A cook with wet, greasy hands turns this handle to set hot or cold water on a sink faucet, half a turn from shut to open, and may force it against the end with 6 N m. Taking the 31 mm round boss face of the faucet as datum, the valve's spindle ends 30 mm above it in an 8 mm, 20-tooth spline 11.5 mm long with an M5 thread in its end for a screw with a 9.5 mm head; below the spline stand a 24 mm flange up to 2.5 mm, a 17 mm hexagon up to 8.5 mm and a 12.4 mm neck up to 16.5 mm, all of which the handle should hide. A 16 mm coloured disc, held by an O-ring that seals in an 11.6 mm hole, closes the top; 6,000 handles are needed a year.

The shape is a hollow hexagon with a splined post inside, which suits zinc die casting: one shot gives the grip, the cavity and the spline. It is chromed against the wet.

The hexagon swells from 31 mm at the boss to 35.5 mm across flats near the top, with corners rounded to a 40 mm circle, so wet fingers have flats to push on. The skirt starts 0.5 mm above the boss and runs free. Its cavity, 28.8 mm at the mouth, clears the 24 mm flange and narrows upward for draft.

The post grips 8 mm of the spline. At 6 N m, 1,600 N spreads over about 60 mm² of tooth flank, some 27 MPa on average. A 3 mm web above the spline takes the screw, whose head sits in a tapered well. The well's mouth is 11.6 mm for the disc's O-ring, with a shallow 16.4 mm recess for the disc.

The part in CadQuery (millimetres):

```python
"""Knob. Z runs up the spindle; the boss face, the brief's datum, is at z = BOSS_H (21 mm), not at z = 0."""

import math

import cadquery as cq

LEG_D = 31
BOSS_H = 21
SPLINE_D = 8
SPLINE_TEETH = 20
SPINDLE_TOP = BOSS_H + 30
KNOB_Z, KNOB_WIDEST, KNOB_TOP, KNOB_D, KNOB_AF = BOSS_H + 0.5, 76, 82, 40, 35.5
CAP_D, CAP_T = 16, 1.5
KNOB_WEB = 3
KNOB_SOCKET = 8
CAP_PLUG = 11.6


def profile(*corners):
    """Half the section of a round piece, from corners (diameter, z) or (diameter, z, corner radius)."""
    points = [(c[0] / 2, c[1]) for c in corners]
    half = cq.Sketch().polygon(points + points[:1])
    for d, z, radius in [c for c in corners if len(c) == 3]:
        half = half.reset().vertices(cq.selectors.NearestToPointSelector((d / 2, z, 0))).fillet(radius)
    return half.reset()


def revolved(*corners):
    return cq.Workplane("XZ").placeSketch(profile(*corners)).revolve(360, (0, 0, 0), (0, 1, 0))


def across_corners(af):
    return af / math.cos(math.pi / 6)


def spline(play=0):
    """Section of the headwork's 20-tooth spline."""
    return (
        cq.Sketch()
        .circle(SPLINE_D / 2 + play)
        .parray(SPLINE_D / 2 + play, 0, 360, SPLINE_TEETH)
        .polygon([(-0.5, 0), (0.2, 0.45), (0.2, -0.45), (-0.5, 0)], mode="s")
        .reset()
    )


web, roof, mouth = SPINDLE_TOP + KNOB_WEB, KNOB_TOP - 4.5, SPINDLE_TOP - KNOB_SOCKET

# for the headwork's 8 mm spline
socket = (
    cq.Workplane("XY", origin=(0, 0, mouth))
    .placeSketch(spline(0.23), spline(0.03).moved(cq.Location(cq.Vector(0, 0, KNOB_SOCKET))))
    .loft(ruled=True)
)

knob = (
    cq.Workplane("XY", origin=(0, 0, KNOB_Z))
    .polygon(6, across_corners(LEG_D + 0.2))
    .workplane(offset=KNOB_WIDEST - KNOB_Z)
    .polygon(6, across_corners(KNOB_AF))
    .workplane(offset=KNOB_TOP - KNOB_WIDEST)
    .polygon(6, across_corners(KNOB_AF - 0.8))
    .loft(ruled=True)
    .intersect(revolved((0, KNOB_Z), (LEG_D, KNOB_Z), (KNOB_D - 2, KNOB_Z + 36, 150), (KNOB_D, KNOB_WIDEST),
                        (KNOB_D - 1.5, KNOB_TOP - 2.5, 3), (30, KNOB_TOP), (0, KNOB_TOP)))
    .cut(revolved((0, KNOB_Z), (28.8, KNOB_Z), (27, roof, 1.5), (16.8, roof, 1.5), (14.6, mouth), (0, mouth)))
    .cut(revolved((0, KNOB_TOP), (CAP_D + 0.4, KNOB_TOP), (CAP_D + 0.2, KNOB_TOP - CAP_T + 0.3),
                  (CAP_PLUG, KNOB_TOP - CAP_T + 0.3), (CAP_PLUG - 1.4, web),
                  (5.7, web), (5.3, SPINDLE_TOP), (0, SPINDLE_TOP)))
    .cut(socket)
)

result = knob
```
